- Closes a servo bay from below on a drone's left wing, and shields the moving arm that stands out of it.
- Datum: x outward along the flap's hinge, y aft, z up; zero on the hinge axis.
- The opening is 58.6 x 62.6 with corners of 3.3, centred at (-18, -106). The wing's outer face is at about z = -10.
- Four screw seats in the bay, facing down at z = -8, lie at x = -42 and -17, y = -132 and -80, for screws of 2.2.
- The arm turns about y = -100, z = 0 and is 20 long, pointing down; it swings 25° each way. With its joint it fills x = -7.5 to 4.5 and reaches 3.75 past the arm's end.
- From that joint a rod runs aft at x = 0 to the flap, and must stay free.
- Air at 20 m/s from the front; as the hinge is swept back, it comes 15.5° off the y axis, from the inboard side. Tall grass at landing.
- 120 a year.

The arm's joint hangs to z = -23.75, well below the wing, so a flat lid won't do. The cover is a plate with a hollow hump, and powder-printed PA12 makes both at once.

The plate is 58 x 62 x 1.2, with 0.3 of gap all round, and sits nearly flush at z = -10.6. Four bosses reach up to the seats at z = -8, so the screws clamp solid material and don't bend the plate. Their holes are 2.4.

The hump is 19 wide with a wall of 1, which leaves 2.5 on each side of the arm and its screw. On the steep part of its nose, near y = -130, the wall thins to 0.7, about the least that prints soundly in PA12. Its floor is 26.6 below the hinge, 2.8 clear of the joint at its lowest. In front it tapers over 29 mm to 6 wide and 3 deep, so that air and grass slide past. It lies along the rod, so the air meets it 15.5° aslant and sees it about 30 wide and 17 deep; even at a drag coefficient of 1 that costs only 0.13 N. Behind, it is open, and the rod leaves there.

The part in FreeCAD (millimetres):

```python
"""Left servo cover."""

import math

import FreeCAD as App
import Part
from FreeCAD import Vector

M2_FREE = 2.4
COVER, COVER_AT, COVER_Z, COVER_T = (58, 62), (-18, -106), -10.6, 1.2
COVER_SCREWS = [(x, y) for x in (-42, -17) for y in (-132, -80)]
FAIRING_X, FAIRING = -1.5, [(-135, 6, 3), (-130, 14, 8), (-121, 18, 14), (-106, 19, 17), (-76, 19, 17)]  # Y, width, depth


def cover_plate():
    """In the hinge frame."""
    corner = Vector(COVER_AT[0] - COVER[0] / 2, COVER_AT[1] - COVER[1] / 2, COVER_Z)
    plate = Part.makeBox(COVER[0], COVER[1], COVER_T, corner)
    return plate.makeFillet(3, [e for e in plate.Edges if e.BoundBox.ZLength > COVER_T / 2])


def fairing_section(y, width, depth, wall=0.0):
    half, low = width / 2 - wall, COVER_Z - depth + wall
    top = COVER_Z + COVER_T + wall
    radius = 0.6 * half
    flat = half - radius
    bend = radius * math.sqrt(0.5)
    y += wall * (y < FAIRING[1][0])

    def point(u, z):
        return Vector(FAIRING_X + u, y, z)

    return Part.Wire([
        Part.LineSegment(point(-flat, low), point(flat, low)).toShape(),
        Part.Arc(point(flat, low), point(flat + bend, low + radius - bend), point(half, low + radius)).toShape(),
        Part.LineSegment(point(half, low + radius), point(half, top)).toShape(),
        Part.LineSegment(point(half, top), point(-half, top)).toShape(),
        Part.LineSegment(point(-half, top), point(-half, low + radius)).toShape(),
        Part.Arc(point(-half, low + radius), point(-flat - bend, low + radius - bend), point(-flat, low)).toShape(),
    ])


def make_left_servo_cover():
    cover = cover_plate()
    cover = cover.fuse(Part.makeLoft([fairing_section(*row) for row in FAIRING], True, True)).removeSplitter()
    inner_rows = (*FAIRING[:-1], (FAIRING[-1][0] + 2, *FAIRING[-1][1:]))
    cover = cover.cut(Part.makeLoft([fairing_section(*row, 1) for row in inner_rows], True, True))
    bosses = [Part.makeCylinder(3, 2.6, Vector(x, y, COVER_Z)) for x, y in COVER_SCREWS]
    holes = [Part.makeCylinder(M2_FREE / 2, 4.6, Vector(x, y, COVER_Z - 1)) for x, y in COVER_SCREWS]
    return cover.fuse(bosses).cut(holes).removeSplitter()


result = make_left_servo_cover()
Part.show(result)
```
